In a deburring spindle, springs press this part squarely onto a flange of the tilting barrel; closing flat on it brings the bur back to centre. Zero is the flange's rear face, with rearward positive.

- A hard washer, 35 × 52 × 1 mm, lies on the flange and has to be centred by this part.
- Guide: a ground post, 11.98 mm, from -5.5 to +40.5, through two bought bushes 12 × 15 × 8 sized to 12.00 after pressing.
- Six springs, 9 mm outside, on a 43 mm circle, front ends at +2; together 40 to 188 N.
- At 4 degrees of tilt the flange lifts one edge by 1.7 mm, pushing 23.8 mm off the axis.
- The bur, 164 mm ahead of the tilt centre, must return within 0.2 mm.
- Room: a 55 mm bore; in front, a 20.6 mm well down to -6; from +25, a 19 mm bore closed at +40.5. With the part closed on the flange, nothing beyond +8.5 outside a 34 mm circle, and from +19 screw heads leave a 20 mm circle.
- Greased, low mass, 500 a year.

The edge load wants to cock the part: 188 N × 23.8 mm is 4.5 N m. A long hub answers that. It runs from -5 to +38, using the well in front and the recess behind, and still has 0.8 mm left when lifted. The bushes sit at its ends, 35 mm between centres, and take 128 N each. With 0.02 mm of play over 43 mm, the bur can stray 0.02 / 43 × 164 = 0.08 mm.

The plate is 54.4 mm across and 6 mm thick. Six pockets, 9.3 mm wide and 5 mm deep, hold the springs upright and leave a 1 mm floor over the washer. A 34.9 mm pilot, 0.8 mm high, centres the washer and stays 0.2 mm off the flange.

I turn it from 6061-T6, since the washer takes the wear. The washer's face and the bushes' 15 mm bore are cut in one chucking, because their squareness is what centres the bur. A 2 mm radius eases the hub's root.

The part in CadQuery (millimetres):

```python
"""Thrust ring. The solid's z = 0 is the hub's front end, -5 in the brief; z points rearward.

Names in _Z are stations along the spindle's axis, on which the brief's zero, the flange's rear face, is 155.
"""

import cadquery as cq

FLANGE_TOP_Z = 155
WASHER = (35, 52, 1)  # AS 3552, the hard face of the thrust ring
WASHER_TOP_Z = FLANGE_TOP_Z + WASHER[2]
THRUST_D, THRUST_WEB = 54.4, 1
HUB_D, HUB_Z, HUB_L, GUIDE_BUSH = 18, 150, 43, (12, 15, 8)  # the bushes are sized in line after pressing
SPRINGS = 6
SPRING_PCD = 43
POCKET_D = 9.3
POCKET_L = 5
SPRING_LEAD_IN = 0.4
SPRING_Z = WASHER_TOP_Z + THRUST_WEB

THRUST_TOP_Z, HUB_END_Z, WASHER_PILOT = SPRING_Z + POCKET_L, HUB_Z + HUB_L, (WASHER[0] - 0.1, FLANGE_TOP_Z + 0.2)

# The half section, drawn in (radius, station)
thrust_ring = (
    cq.Workplane("XZ", origin=(0, 0, -HUB_Z))
    .moveTo(HUB_D / 2 - 0.3, HUB_Z)
    .line(0.3, 0.3)
    .lineTo(HUB_D / 2, WASHER_PILOT[1] - 0.5)
    .tangentArcPoint((0.5, 0.5))
    .lineTo(WASHER_PILOT[0] / 2 - 0.3, WASHER_PILOT[1])
    .line(0.3, 0.3)
    .lineTo(WASHER_PILOT[0] / 2, WASHER_TOP_Z)
    .lineTo(THRUST_D / 2 - 0.3, WASHER_TOP_Z)
    .line(0.3, 0.3)
    .lineTo(THRUST_D / 2, THRUST_TOP_Z - 0.2)
    .line(-0.2, 0.2)
    .lineTo(HUB_D / 2 + 2, THRUST_TOP_Z)
    .tangentArcPoint((-2, 2))
    .lineTo(HUB_D / 2, HUB_END_Z - 0.4)
    .line(-0.4, 0.4)
    .lineTo(GUIDE_BUSH[1] / 2 + 0.3, HUB_END_Z)
    .line(-0.3, -0.3)
    .lineTo(GUIDE_BUSH[1] / 2, HUB_Z + 0.3)
    .line(0.3, -0.3)
    .close()
    .revolve(360, (0, 0), (0, 1))
)

# Spring pockets
thrust_ring = (
    thrust_ring.copyWorkplane(cq.Workplane("XY", origin=(0, 0, THRUST_TOP_Z - HUB_Z)))
    .polarArray(SPRING_PCD / 2, 0, 360, SPRINGS)
    .cskHole(POCKET_D, POCKET_D + 2 * SPRING_LEAD_IN, 90, depth=POCKET_L)
)

result = thrust_ring
```
